A short roller conveyor brings cartons to a palletizing robot and stands on four legs; 800 are needed a year. Each leg is welded between a floor plate 6.35 mm thick and the underside of the conveyor's side rail, 516.3 mm above the floor. The rail gives a flat strip 58 mm wide to stand on, between two walls that hang 53 mm below it and are 64.7 mm apart. Opposite legs are drawn together by two round tie bars, 130 and 380 mm above the floor plate, each tapped M8 in its ends; their M8 × 55 screws come from outside and need about 17 mm of thread. A leg carries 400 N of cartons and conveyor, and someone may lean on the rail with 250 N sideways per leg. The frame is painted after welding.

Sideways leaning governs, not weight. If I ignore the tie bars and treat the leg as fixed at the floor, 250 N at 510 mm gives 127,500 N mm. Mild steel box section, 38.1 mm square with a 3 mm wall, has a section modulus of about 4,160 mm³, so the stress is 31 MPa. The rollers hang in the rail's inner wall, 34 mm off the leg's middle, so the 400 N also bends the leg, with 13,600 N mm. Even so the weight adds only about 4 MPa.

The width also suits the ties: an M8 × 55 screw passes 38.1 mm of leg and leaves 17 mm in the bar. Two 9 mm holes, 130 and 380 mm up, go straight through both walls. The section sits well inside the rail's 58 mm strip. At the floor plate there is room for a weld all round. At the top the rail's walls leave only 13 mm on either side, too narrow for a torch, so there the leg is welded along the two faces that look along the rail. Two 3 mm fillets, 26 mm long, have 109 mm² of throat, and the 250 N puts about 2 MPa on them. The weight asks more: 400 N on that throat is 4 MPa, and its 13,600 N mm on the welds' section modulus of 473 mm³ is 29 MPa. In all that stays under 35 MPa, which is little for a weld in mild steel.

The length is what lies between floor plate and rail, 510 mm. Stock is sawn square and drilled in a jig, so all four legs are identical and can go in any corner. Powder coat follows welding.

The part in build123d (millimetres):

```python
"""Conveyor leg."""

import math
from collections import namedtuple
from types import SimpleNamespace as Sizes
from build123d import *

PITCH = {3: 0.5, 4: 0.7, 5: 0.8, 6: 1, 8: 1.25, 10: 1.5, 12: 1.75, 16: 2}
CLEARANCE = {3: 3.4, 4: 4.5, 5: 5.5, 6: 6.6, 8: 9, 10: 11, 12: 13.5}
WASHER_M12 = (13, 20, 2)  # ISO 7092
UPPER_ARM, FOREARM = 940, 800  # between axes
TURN, LEAN, FOLD = -3, 70, 94  # pose: J1 from the cabinet's length, J2 from upright, J3 from stretched
SEAM = 1  # between a shell and the link on its output
PILOT, BALL_W, SHAFT_SEAL_W, SPRING_W, SHIELD_T = 2, 7, 4, 1, 9
SEAL_WEB = 1.5
CODE_RING_T = 3.5
CODE_GAP = 0.5
READER_T = 4
CAP_RING_T, CAP_RING_SQUEEZE = 3, 0.6
BOARD_T = 1.6


def joint_size(**sizes):
    """A joint along z: the shell's output face is z = 0, and the cap is at the far end."""
    j = Sizes(**{"inner_spline": None, "boss_washer": None, **sizes})
    j.bore = j.d - 2 * j.wall
    j.mouth = j.bore - 6
    j.seal_d = j.bore + 2
    j.ring_seat = j.tube - 0.6
    j.post_circle = (j.carrier + j.motor) / 2
    j.brake_circle = j.brake_d - 9
    j.cap_t = j.post_m
    j.z_nose = -SEAM - j.socket
    j.z_radial = -SEAM - j.radial_at
    j.z_seal = j.seal + 1
    j.z_race = j.z_seal + 1
    j.z_cup = j.z_race + j.race
    j.z_carrier = j.z_cup + j.cup_l
    j.z_spline = j.z_carrier - j.spline
    j.z_wave = j.z_carrier - j.wave
    j.z_web = j.z_carrier + j.flange
    j.z_shaft_seal = j.z_carrier + PILOT + 0.5 + SHAFT_SEAL_W
    j.z_front = j.z_shaft_seal + SEAL_WEB + SPRING_W
    j.z_stator = j.z_front + BALL_W + 1.5
    j.z_stack = j.z_stator + j.winding
    j.z_leads = j.z_stack + j.stack
    j.z_rear = j.z_leads + j.winding + 1.5
    j.z_shield = j.z_rear + PILOT
    j.z_brake = j.z_shield + SHIELD_T
    j.z_fixed = j.z_brake - BALL_W
    j.z_encoder = j.z_brake + j.brake_l
    j.z_motor_ring = j.z_encoder + 1
    j.z_reader = j.z_motor_ring + CODE_RING_T + CODE_GAP
    j.z_output_ring = j.z_reader + READER_T + CODE_GAP
    j.z_bracket = j.z_output_ring + CODE_RING_T + 2
    j.z_cap = j.length - j.cap_t
    j.z_board = j.z_cap - j.cap_post - BOARD_T
    j.z_end = j.z_cap - CAP_RING_T + CAP_RING_SQUEEZE
    return j


HEAVY_SHAFT = dict(ball="6808", shaft=40, ball_d=52, rotor_seat=43, hub_seat=38, flat=1.5, code_seat=34, code_d=60, shaft_bore=27.5, raw_bore=23.8,
                   tube_ball="6705", tube=25, tube_ball_d=32, tube_stock=25.4, tube_bore=21.2, notch=22, bundle=7.6)
LIGHT_SHAFT = dict(ball="6805", shaft=25, ball_d=37, rotor_seat=28, hub_seat=23, flat=1, code_seat=21, code_d=42, shaft_bore=17.5, raw_bore=14.3,
                   tube_ball="6702", tube=15, tube_ball_d=21, tube_stock=15.875, tube_bore=12.6, notch=12, bundle=4.6)
SPLINE_25 = Sizes(d=85, pilot=67, circle=75, m=4, n=12, screw=20)
LARGE = joint_size(size="Large", d=184, length=280, wall=6, spigot=160, socket=21, dish=126, z_dish=-5, radial_m=6, radial_n=16, radial_l=25, radial_at=12, seal=7,
                   race=22, race_bore=80, race_d=126, race_circle=102, race_m=8, race_l=30,
                   gear=50, ratio=160, ring=170, pilot=135, circle=150, ring_m=8, ring_n=12, ring_l=100, ring_sink=11,
                   cup=124, cup_l=64, spline=28, wave=20, boss=18, nose=40, boss_circle=60, boss_m=12, boss_l=55, boss_washer=WASHER_M12,
                   flange=10, web=16, carrier=132, motor=115, air_gap=72, stack=50, winding=9, brake_d=100, brake_l=22, brake_screw=30,
                   post_m=4, cap_post=35, way=76, **HEAVY_SHAFT)
MIDDLE = joint_size(size="Middle", d=160, length=224, wall=6, spigot=138, socket=21, dish=108, z_dish=-5, radial_m=6, radial_n=10, radial_l=25, radial_at=12, seal=6,
                    race=18, race_bore=64, race_d=100, race_circle=82, race_m=6, race_l=25,
                    gear=40, ratio=160, ring=135, pilot=108, circle=120, ring_m=6, ring_n=12, ring_l=80, ring_sink=11,
                    cup=100, cup_l=53, spline=23, wave=17, boss=16, nose=32, boss_circle=48, boss_m=10, boss_l=45,
                    flange=8, web=13, carrier=107, motor=94, air_gap=62, stack=26, winding=9, brake_d=86, brake_l=17, brake_screw=25,
                    post_m=3, cap_post=25, way=65, **HEAVY_SHAFT)
SMALL = joint_size(size="Small", d=118, length=168, wall=5, spigot=98, socket=14, dish=76, z_dish=-3, radial_m=5, radial_n=8, radial_l=16, radial_at=8, seal=4,
                   race=14, race_bore=40, race_d=72, race_circle=56, race_m=5, race_l=20,
                   gear=25, ratio=120, inner_spline=SPLINE_25, ring=107, pilot=SPLINE_25.d, circle=96, ring_m=5, ring_n=8, ring_l=55, ring_sink=9,
                   cup=62, cup_l=34, spline=10, wave=12, boss=9, nose=20, boss_circle=30, boss_m=6, boss_l=30,
                   flange=7, web=10, carrier=83, motor=68, air_gap=42, stack=14, winding=6, brake_d=62, brake_l=12, brake_screw=20,
                   post_m=3, cap_post=16, way=45, **LIGHT_SHAFT)
UPPER_TUBE = Sizes(d=158.75, wall=4.76, spigot=150, screws=12, band=(184, 176), holders=(320, 620), aside=37, lean=0, rise=69)
FORE_TUBE = Sizes(d=120.65, wall=4.76, spigot=112, screws=8, band=(144, 134), holders=(240, 555), aside=-5, lean=-72, rise=92)
BASE_SHELL = Sizes(joint=LARGE, at=156, neck=[(88, 0), (88, 114)], room=[(81, 0), (81, 50), (76, 80)], takes=LARGE, tube=None)
SHOULDER_SHELL = Sizes(joint=LARGE, at=86, neck=[(UPPER_TUBE.d / 2, 0), (UPPER_TUBE.d / 2, 112)], room=[(73, 0), (73, 70), (67, 105)],
                       takes=None, tube=UPPER_TUBE)
ELBOW_SHELL = Sizes(joint=MIDDLE, at=90, neck=[(74, 0), (UPPER_TUBE.d / 2, 130)], room=[(68, 0), (69, 100), (67, 125)], takes=None, tube=UPPER_TUBE)
NECK_SHELL = Sizes(joint=SMALL, at=88, neck=[(53, 0), (56, 105), (FORE_TUBE.d / 2, 140)], room=[(48, 0), (50, 100), (48, 135)],
                   takes=None, tube=FORE_TUBE)
WRIST_SHELL = Sizes(joint=SMALL, at=88, neck=[(56, 0), (56, 73)], room=[(50, 0), (50, 28), (46, 50)], takes=SMALL, tube=None)
ROOT = Sizes(joint=MIDDLE, at=80, neck=[(65, 0), (65, 104)], room=[(58, 0), (58, 80), (48, 97)], tube=FORE_TUBE,
             length=152, d=144, crown=62, collar=20, taper=64, wall=7)
FOOT = Sizes(d=226, height=84, rim=12, flare=64, circle=205, m=10, n=6, seat=14, pocket=20, hollow=176, dowels=3, notch=10)
TOOL_FLANGE = Sizes(d=112, length=41, plate=14, circle=80, m=8, n=6, recess=50, recess_l=6, dowel=8, boss=100)  # ISO 9409-1-80-6-M8
STEM = Sizes(length=210, d=28.575, wall=3, disc=7, cone=24, foot_d=68, foot_circle=54, foot_boss=16, m=5, seat=6)
GRIPPER = Sizes(w=220, l=400, t=9.53, corner=8, valve_t=1.52, foam_t=20)
MOUNT = Sizes(w=270, t=25.4, top=1305, screws=216, m=12, edge=1.5)
CONVEYOR = Sizes(y1=660, l=1950, inside=430, top=70, web=56, skirt=56, t=2.66, r=3, legs=750, leg=38.1, leg_wall=3, sole=(90, 6.35), ties=(130, 380), tie_d=19.05)
ROLLER = Sizes(d=50, pitch=95, n=20, axle=12, stub=17, drop=22, play=1)
CARTON = (300, 460, 205)
X = Vector(1, 0, 0)
Z = Vector(0, 0, 1)


def polar(r, angle, z=0):
    return Vector(r * math.cos(math.radians(angle)), r * math.sin(math.radians(angle)), z)


def frame(origin, z_dir, x_dir=None):
    return Plane(origin=origin, x_dir=x_dir, z_dir=z_dir).location


def point(place, *p):
    return (place * Pos(Vector(*p))).position


def branch(s):
    """From a shell's axis to the face of its branch."""
    return s.neck[-1][1]


OUT, ASIDE = polar(1, TURN + 180), polar(1, TURN + 90)
UPPER_DIR, FORE_DIR = (OUT * math.sin(math.radians(a)) + Z * math.cos(math.radians(a)) for a in (LEAN, LEAN + FOLD))
WRIST_STEP = WRIST_SHELL.at + SEAM + branch(WRIST_SHELL)
AT_J1 = frame(Z * (MOUNT.top + FOOT.height + SEAM), Z, ASIDE)
AT_J2 = frame(point(AT_J1, branch(BASE_SHELL) + SEAM, 0, BASE_SHELL.at), ASIDE, UPPER_DIR)
SHOULDER = point(AT_J2, 0, 0, SHOULDER_SHELL.at)
AT_J3 = frame(SHOULDER + UPPER_DIR * UPPER_ARM - ASIDE * ELBOW_SHELL.at, ASIDE, -UPPER_DIR)
AT_ROOT = frame(point(AT_J3, 0, 0, -SEAM), -ASIDE, FORE_DIR)
ELBOW = point(AT_ROOT, 0, 0, ROOT.at)
WRIST = ELBOW + FORE_DIR * FOREARM
AT_J6 = frame(WRIST + (ASIDE + OUT) * WRIST_STEP - Z * WRIST_SHELL.at, Z, -OUT)
AT_FLANGE = frame(point(AT_J6, 0, 0, -SEAM), -Z, X)
TOOL = point(AT_FLANGE, 0, 0, TOOL_FLANGE.length)
UPPER_TUBE.start, UPPER_TUBE.end = branch(SHOULDER_SHELL), UPPER_ARM - branch(ELBOW_SHELL)
FORE_TUBE.start, FORE_TUBE.end = branch(ROOT), FOREARM - branch(NECK_SHELL)
GRIP_Z = TOOL.Z - STEM.length - GRIPPER.t - GRIPPER.valve_t - GRIPPER.foam_t
CONVEYOR.z = math.floor(GRIP_Z - CARTON[2] - ROLLER.d / 2 + ROLLER.drop)  # top of the rails
CONVEYOR.leg_l = CONVEYOR.z - CONVEYOR.t - CONVEYOR.sole[1]
CONVEYOR.tie_l = CONVEYOR.inside + CONVEYOR.top - CONVEYOR.leg
Drilling = namedtuple("Drilling", "at along d depth kind sink pitch", defaults=("plain", 0, 0))


def drill(holes):
    cutters = []
    for h in holes:
        r = h.d / 2
        mouth = [(h.sink / 2 + 0.5, -0.5), (r, h.sink / 2 - r)] if h.sink else [(r, -0.01)]
        floor = [(r, h.depth), (0, h.depth)]
        if h.kind == "blind tap":
            core, deep = r - PITCH[h.d] / 2, h.depth + 4 * PITCH[h.d]
            floor = [(r, h.depth), (core, h.depth), (core, deep - 0.6 * core), (0, deep)]
        section = Face(Wire.make_polygon([(u, 0, v) for u, v in [(0, mouth[0][1]), *mouth, *floor]]))
        cutters.append(frame(h.at, h.along) * Rot(0, 0, 45 if h.sink else 0) * Solid.revolve(section, 360, Axis.Z))
    add(cutters, mode=Mode.SUBTRACT)


FOOT.outside = [(FOOT.d / 2, 0), (FOOT.d / 2 - 0.3, FOOT.rim), (LARGE.d / 2, FOOT.flare), (LARGE.d / 2 - 0.3, FOOT.height)]
FOOT.inside = [(LARGE.spigot / 2 - 4, FOOT.height - LARGE.socket), (LARGE.spigot / 2 - 3.8, FOOT.height - LARGE.socket - 5),
               (FOOT.hollow / 2 - 1, 28), (FOOT.hollow / 2, 0)]
STEM.bore = STEM.d - 2 * STEM.wall
STEM.tube_l = STEM.length - STEM.cone - STEM.foot_boss + 2 * STEM.seat
ROLLER.ys = [(k - (ROLLER.n - 1) / 2) * ROLLER.pitch for k in range(ROLLER.n)]
LEG_HOLES = [Drilling(Vector(CONVEYOR.leg / 2, 0, z), -X, CLEARANCE[8], CONVEYOR.leg) for z in CONVEYOR.ties]
w = CONVEYOR.leg
h = CONVEYOR.leg
wall = CONVEYOR.leg_wall
r = 2 * CONVEYOR.leg_wall
length = CONVEYOR.leg_l
holes = LEG_HOLES

with BuildPart() as tube:
    with BuildSketch():
        RectangleRounded(w, h, r)
        RectangleRounded(w - 2 * wall, h - 2 * wall, r - wall, mode=Mode.SUBTRACT)
    extrude(amount=length)
    if holes:
        drill(holes)

result = tube.part
```
